A survey drone's propeller has three blades that fold back when the motor stops. This part joins them to the motor's shaft.

- Datum: the shaft's axis at the seat, z forward.
- Shaft: an M8 stud on a flat seat 16 mm across. A 2 mm steel pin, 6.1 mm off the axis, stands 6 mm out of the seat and carries the torque, 1.55 N·m at peak. A washer of 16 mm and a nut clamp from the front.
- Blades: roots 8 mm wide with 3 mm pivot screws, 22 mm from the axis and at z = 5, with 120° between them.
- Each blade folds aft by 84°. When open, it must be stopped at a root corner 5 mm outboard and 5 mm ahead of its pivot.
- Speed 7,200 rpm. A blade weighs 16 g, with its centre of mass about 90 mm out, and pulls with about 820 N.
- Outdoors, with dust and rain.
- 200 a year.

The pull of 820 N a blade rules the material and the arms. I mill the part from 6061-T6 plate, 12 mm thick, as three arms 14 mm wide.

Each arm has a slot of 8.1 mm for the 8 mm root, which leaves two cheeks of 2.95 mm. The arm ends 27 mm from the axis, so 3.45 mm remains beyond the pivot hole. Tearing out there means shearing four faces, 39 mm² in all after the corners are rounded: 21 MPa.

The slots are cut 10 mm deep from behind and leave a bridge of 2 mm at the front. The opening blade comes to rest against it, so no separate stop is needed, and the open rear lets the blade fold aft. All slots are cut from one side.

The bore is 8.1 mm with a small lead at the rear. A 2.1 mm hole takes the drive pin; at peak torque it bears 254 N, 21 MPa over 6 mm.

The model, in CadQuery:

```python
"""Hub. Three forks for 8 mm blade roots; the bridge over each stops the open blade."""

import math

import cadquery as cq

HUB_T = 12
HUB_R = 27
HUB_ARM = 14
HUB_SLOT = 8.1
HUB_SLOT_FROM = 14
HUB_BRIDGE = 2
HUB_BORE = 8.1
HUB_LEAD = 0.4
DRIVE_PIN_R = 6.1
DRIVE_PIN_ANGLE = 0
PIVOT_R = 22
PIVOT_Z = 5


def from_axis(edge):
    return math.hypot(edge.Center().x, edge.Center().y)


def hub_body():
    arm = cq.Workplane("XY").box(HUB_R, HUB_ARM, HUB_T, centered=(False, True, False))
    body = arm
    for a in (120, 240):
        body = body.union(arm.rotate((0, 0, 0), (0, 0, 1), a))
    body = body.edges("|Z").filter(lambda e: from_axis(e) < HUB_ARM).fillet(8)
    return body.edges("|Z").filter(lambda e: from_axis(e) > HUB_R).fillet(1.5)


def hub_slots():
    return (
        cq.Workplane("XY")
        .polarArray(HUB_SLOT_FROM + 10, 0, 360, 3)
        .rect(20, HUB_SLOT)
        .extrude(HUB_T - HUB_BRIDGE)
        .edges("|Z")
        .fillet(3)
    )


hub = (
    hub_body()
    .cut(hub_slots())
    .faces(">Z")
    .workplane(origin=(0, 0, HUB_T))
    .hole(HUB_BORE)
    .edges(
        cq.selectors.BoxSelector(
            (-HUB_BORE, -HUB_BORE, -1), (HUB_BORE, HUB_BORE, 1), boundingbox=True
        )
    )
    .chamfer(HUB_LEAD)
    .faces(">Z")
    .workplane(origin=(0, 0, HUB_T))
    .polarArray(DRIVE_PIN_R, DRIVE_PIN_ANGLE, 360, 1)
    .hole(2 * 1.05)
)

pivot = (
    cq.Workplane("XZ")
    .center(PIVOT_R, PIVOT_Z)
    .circle(1.55)
    .extrude(HUB_ARM / 2, both=True)
)
for a in (0, 120, 240):
    hub = hub.cut(pivot.rotate((0, 0, 0), (0, 0, 1), a))

result = hub
```
